- Needed: 120,000 a year, two for each 3.55 kg floor robot.
- Job: grips hard floors and short carpet, and climbs 10 mm door sills without marking the floor.
- Hub, in ABS, measured from the wheel's middle plane with outboard positive: a drum 59 mm across, a 62 mm flange from -9 to -7.8, and twelve ribs 2 mm wide and 1.1 mm proud from -8 to +6. The drum's outer end is at +9.
- Rolling diameter: 68 mm, which sets the robot's height and speed.
- Room: the wheel bay's roof is 36 mm above the axle, its side wall at +11.
- Loads: 0.5 N m peak torque; 35 N at worst on one wheel.
- Dust, hair and mop water on the floor.

The tyre must hold the drum without adhesive or a stretching job on the line, so I mould TPE straight onto the hub, which lies in the tool as an insert. The material flows round the twelve ribs. At 0.5 N m they share 500 / 30 = 17 N, or 1.4 N each. The flange stops the tyre inboard, but no edge of the hub stops it from sliding off outboard: there only the bond holds. So the TPE must be a grade made to bond to ABS. If the whole 35 N pushed sideways, the drum's 3,100 mm² would carry 0.01 N/mm².

The tread runs from the flange to the drum's outer end, 16.8 mm wide, with a very slight crown at 68 mm. Each side has 24 grooves, 3.2 mm wide and 1.5 mm deep, whose edges can catch a sill. The two rows are staggered by half a pitch, so a block in one row stands beside a groove in the other and the wheel rolls evenly.

A 1 mm band between the rows stays whole, and the mould parts there, so each half draws its own row. Under the grooves 3 mm of TPE remain over the drum, and 1.9 mm over the ribs.

CAD program (build123d, mm):

```python
"""Tyre. Two staggered rows of tread blocks; it is moulded onto the hub."""

import math
from build123d import *

SIDES = (1, -1)  # outboard row, inboard row
DRAFT = 0.6
WHEEL_D = 68
WHEEL_WIDTH = 18
HUB_D = 59
TREADS = 24
CUT = Mode.SUBTRACT


def polar(r, angle):
    return r * math.cos(math.radians(angle)), r * math.sin(math.radians(angle))


def outline(*corners):
    """A corner's third number is its radius."""
    with BuildSketch() as sketch:
        Polygon(*[corner[:2] for corner in corners], align=None)
        for x, y, radius in (corner for corner in corners if len(corner) > 2):
            fillet(sketch.vertices().sort_by_distance((x, y))[0], radius)
    face = sketch.face()
    return face if face.normal_at().Z > 0 else -face


def hull(*circles):
    """The outline round circles (x, y, r), given anticlockwise."""
    pairs = list(zip(circles, circles[1:] + circles[:1]))
    normals = [math.degrees(math.atan2(b[1] - a[1], b[0] - a[0]) - math.acos((a[2] - b[2]) / math.dist(a[:2], b[:2]))) for a, b in pairs]
    on = lambda c, angle: Vector(c[0], c[1]) + Vector(polar(c[2], angle))
    edges = []
    for k, (a, b) in enumerate(pairs):
        middle = normals[k - 1] + (normals[k] - normals[k - 1]) % 360 / 2
        edges += [Edge.make_three_point_arc(on(a, normals[k - 1]), on(a, middle), on(a, normals[k])), Edge.make_line(on(a, normals[k]), on(b, normals[k]))]
    return Face(Wire(edges))


def rectangle(x0, x1, y0, y1, r=0):
    (x0, x1), (y0, y1) = sorted((x0, x1)), sorted((y0, y1))
    if r:
        return hull((x1 - r, y0 + r, r), (x1 - r, y1 - r, r), (x0 + r, y1 - r, r), (x0 + r, y0 + r, r))
    return outline((x0, y0), (x1, y0), (x1, y1), (x0, y1))


def prism(face, z0, z1, draft=DRAFT):
    """The outline at z0, narrowing toward z1."""
    rise = (0, 0, abs(z1 - z0))
    solid = Solid.extrude_taper(face, rise, draft) if draft else Solid.extrude(face, rise)
    return Pos(0, 0, z0) * (solid if z1 > z0 else solid.mirror(Plane.XY))


def block(x0, x1, y0, y1, z0, z1, r=0, draft=DRAFT):
    return prism(rectangle(x0, x1, y0, y1, r), z0, z1, draft)


def turned(*corners):
    """A section (r, z) revolved about z; its seam lies toward +y."""
    return Solid.revolve(Rot(0, 0, 90) * Plane.XZ.location * outline(*corners), 360, Axis.Z)


def cut(*solids):
    add(list(solids), mode=CUT)


def hub_drum():
    """The hub's outside: a flange, a drum, and twelve ribs that key the tyre. z = 0 is the wheel's middle, +z its outer side."""
    r, half = HUB_D / 2, WHEEL_WIDTH / 2
    drum = turned((0, -half), (r + 1.5, -half), (r + 1.5, 1.2 - half), (r + 0.1, 1.2 - half), (r - 0.1, half - 0.5), (r - 0.6, half), (0, half))
    return drum.fuse(*[Rot(0, 0, 30 * k + 15) * block(r - 1, r + 1.1, -1, 1, 1 - half, half - 3) for k in range(12)])


r, half, bore = WHEEL_D / 2, WHEEL_WIDTH / 2, HUB_D / 2 - 2
with BuildPart() as part:
    with BuildSketch(Plane.XZ):
        Polygon((bore, 1.2 - half), (r - 0.9, 1.2 - half), (r - 0.1, 2 - half), (r, 0), (r - 0.1, half - 0.8), (r - 0.9, half), (bore, half), align=None)
    revolve(axis=Axis.Z)
    cut(hub_drum())
    cut(*[Rot(0, 0, (k + (s > 0) / 2 + 0.25) * 360 / TREADS) * block(r - 1.5, r + 2, -1.6, 1.6, s * half, s * 0.5) for s in SIDES for k in range(TREADS)])

result = part.part
```
